Under a spray multicopter's dome are two electronics decks, one over the other. Four identical pieces, at the corners of a 104 mm square, hold the upper one. Both decks are 1.5 mm sheet with 3.2 mm holes, and M3 x 8 screws are stocked for them. On the lower deck stands the flight controller, 25 mm high with its pad, and its leads must get in beside and above it. The dome's inside is 68 mm above the lower deck at the upper deck's corners. The upper deck with its radios weighs about 0.12 kg and shakes with the rotors. The upper deck comes off for service, while these should stay on the lower one. 240 a year.

Height is the main choice. At 34 mm the spacer leaves 9 above the flight controller for leads, and the upper deck's top is then 35.5 up, well below the dome's 68.

The load is tiny, so the screw sets the diameter: 6 mm leaves 1.5 of metal round an M3 thread. An M3 x 8 screw through 1.5 of deck reaches 6.5 in, and the thread is 8 deep, so the head always seats before the screw bottoms. Separate threads at the two ends let the upper deck come off while the lower screws stay tight.

It is drawn 6061 bar, faced and tapped at both ends, so the outside needs no turning. Tumbling takes off the burrs.

The model, in CadQuery:

```python
"""Deck spacer."""

import cadquery as cq

SPACER_D = 6
UPPER_POST_L = 34
PITCH = {3: 0.5}


def core_depth(d, depth):
    """How deep the core hole of a blind thread is drilled."""
    return depth + 3 * PITCH[d]


END_THREAD = 8  # depth of the M3 in each end of a spacer


def end_holes(body):
    for end in ("<Z", ">Z"):
        body = (
            body.faces(end).workplane(origin=(0, 0, 0))
            .hole(3 - PITCH[3], core_depth(3, END_THREAD))
            .faces(end).workplane(origin=(0, 0, 0))
            .hole(3, END_THREAD)
        )
    return body


length = UPPER_POST_L
d = SPACER_D

part = cq.Workplane("XY").circle(d / 2).extrude(length)

result = end_holes(part)
```
